Wanted: a bracket that holds a small propeller motor on a boat's floor, in line with a sloping shaft.

Datum: the point where the shaft's axis meets the motor's front face, 26.5 mm above the floor. The axis falls 10 degrees aft; the motor lies ahead of its face.

- Motor: 42 mm across, 66 mm long, 0.35 kg. Pilot 17.5 mm; two M4 threads 29 mm apart, level; two 5 mm air inlets 29 mm apart, one above the other, to be kept open.
- Floor: aluminium, M4 threads 16.3 and 37.3 mm ahead of the datum, 27 mm to each side.
- The motor must slide 3 mm fore and aft to set the coupling's grip.
- Torque 0.27 N m at most; bumps of three times weight.
- Up to 13 W of heat, with the fan stopped when the motor stalls.
- Foam stands 36 mm to one side.
- Damp air. 20 a year.

Heat rules out a plastic bracket: a stalled motor has no fan, and its 13 W must reach the floor through the mount. I fold an angle from 2 mm 5052-H32, which conducts well and needs no tool.

The bend is set to the shaft's slope, so the upright leans 10 degrees aft and the motor lines up without wedges. The foot runs 46 mm forward under the motor. At its lowest point the can clears the foot by about 4 mm.

At 68 mm wide, the foot takes screws 54 mm apart, outside the 42 mm can, where a key reaches them from above. Its four holes are slots with 3 mm of travel. The peak torque puts only 0.27 / 0.054 = 5 N on each side.

The face has a 17.7 mm hole for the pilot, two 4.5 mm screw holes, and two 5 mm holes over the air inlets. Its upper corners are rounded to 12 mm.

The model, in FreeCAD:

```python
"""Motor mount. An angle bent to the shaft's rake. Its slots set the shafts' depth in the coupling, and it leads the motor's heat to the wet bottom.
x runs aft from the boat's bow and z up from the top of its deck, so the brief's datum lies at x 656.3, y 0, z -72.0"""

import FreeCAD as App
import Part
from FreeCAD import Vector
from math import cos, radians, sin, tan

SHEET = 1.5
DEPTH = 110
BILGE = -DEPTH + SHEET
CLEARANCE = {3: 3.4, 4: 4.5, 5: 5.5, 6: 6.6}
SHAFT_RAKE = 10
TUBE_END_X = 872
TUBE_END_Z = -110
TUBE_L = 150
WASHER_T = 1.5
END_FLOAT = 0.3
COLLAR_L = 7
COUPLING_L = 50
COUPLING_GRIP = 9
MOTOR_BOSS_D = 17.5
MOTOR_HOLES = 29
MOTOR_VENT_D = 5
MOTOR_SHAFT_L = 17
COLLAR_AT = -TUBE_L - WASHER_T - END_FLOAT - COLLAR_L
COUPLING_AT = COLLAR_AT - 2.2 - COUPLING_L
MOTOR_AT = COUPLING_AT + COUPLING_GRIP - MOTOR_SHAFT_L
MOUNT_T, MOUNT_W, MOUNT_TOP, MOUNT_FOOT, MOUNT_TRAVEL = 2, 68, 23, 46, 3
MOUNT_SCREWS = [(x, y) for x in (619, 640) for y in (-27, 27)]
FLOOR_H = 10
FLOOR_TOP = BILGE + FLOOR_H


def shaft_point(station, above=0):
    """x and height of a point beside the shaft's line."""
    c, s = cos(radians(SHAFT_RAKE)), sin(radians(SHAFT_RAKE))
    return TUBE_END_X + station * c + above * s, TUBE_END_Z - station * s + above * c


def bore(shape, plane, places, diameter, depth):
    """Round holes that reach depth to each side of the plane."""
    axis = plane.Rotation.multVec(Vector(0, 0, 1))
    holes = [Part.makeCylinder(diameter / 2, 2 * depth, plane.multVec(Vector(u, v, -depth)), axis) for u, v in places]
    return shape.cut(holes)


def polar(diameter, count, start=0):
    return [(diameter / 2 * cos(radians(start + k * 360 / count)), diameter / 2 * sin(radians(start + k * 360 / count))) for k in range(count)]


def mount_section(inset):
    """The room inside one face of the motor mount, over the mount's width."""
    x, z = shaft_point(MOTOR_AT + MOUNT_T - inset)
    foot, slope = FLOOR_TOP + inset, tan(radians(SHAFT_RAKE))
    corner = (x - (z - foot) * slope, foot)
    top = shaft_point(MOTOR_AT + MOUNT_T - inset, MOUNT_TOP + inset)
    toe = corner[0] - MOUNT_FOOT - inset
    points = [(toe, foot), corner, top, (toe, top[1] + (top[0] - toe) * slope), (toe, foot)]
    side = Part.Face(Part.makePolygon([Vector(px, -MOUNT_W / 2, pz) for px, pz in points]))
    room = side.extrude(Vector(0, MOUNT_W, 0))
    bend = Vector(corner[0], 0, corner[1])
    return room.makeFillet(2 * MOUNT_T - inset, [e for e in room.Edges if e.CenterOfMass.distanceToPoint(bend) < 0.01])


def sheet_edges(shape):
    """Straight edges through the sheet's thickness, from the lowest up."""
    edges = [e for e in shape.Edges if isinstance(e.Curve, Part.Line) and abs(e.Length - MOUNT_T) < 0.01]
    return sorted(edges, key=lambda e: e.CenterOfMass.z)


def slot(x, y, z, travel, diameter, height):
    """An upright slot along x, centred on x and y."""
    a, r = travel / 2, diameter / 2
    outline = Part.Wire([
        Part.LineSegment(Vector(x - a, y - r, z), Vector(x + a, y - r, z)).toShape(),
        Part.Arc(Vector(x + a, y - r, z), Vector(x + a + r, y, z), Vector(x + a, y + r, z)).toShape(),
        Part.LineSegment(Vector(x + a, y + r, z), Vector(x - a, y + r, z)).toShape(),
        Part.Arc(Vector(x - a, y + r, z), Vector(x - a - r, y, z), Vector(x - a, y - r, z)).toShape(),
    ])
    return Part.Face(outline).extrude(Vector(0, 0, height))


x, z = shaft_point(MOTOR_AT)
c, s = cos(radians(SHAFT_RAKE)), sin(radians(SHAFT_RAKE))
face = App.Placement(Vector(x, 0, z), App.Rotation(Vector(0, 1, 0), Vector(s, 0, c), Vector(c, 0, -s), "ZXY"))

mount = mount_section(0).cut(mount_section(MOUNT_T))
mount = mount.makeFillet(12, sheet_edges(mount)[-2:])
mount = mount.makeFillet(3, sheet_edges(mount)[:2])
mount = bore(mount, face, [(0, 0)], MOTOR_BOSS_D + 0.2, 2 * MOUNT_T)
mount = bore(mount, face, polar(MOTOR_HOLES, 2), CLEARANCE[4], 2 * MOUNT_T)
mount = bore(mount, face, polar(MOTOR_HOLES, 2, 90), MOTOR_VENT_D, 1.5 * MOUNT_T)  # air for the motor's fan
mount = mount.cut([slot(px, py, FLOOR_TOP, MOUNT_TRAVEL, CLEARANCE[4], MOUNT_T) for px, py in MOUNT_SCREWS])

result = mount
Part.show(result)
```
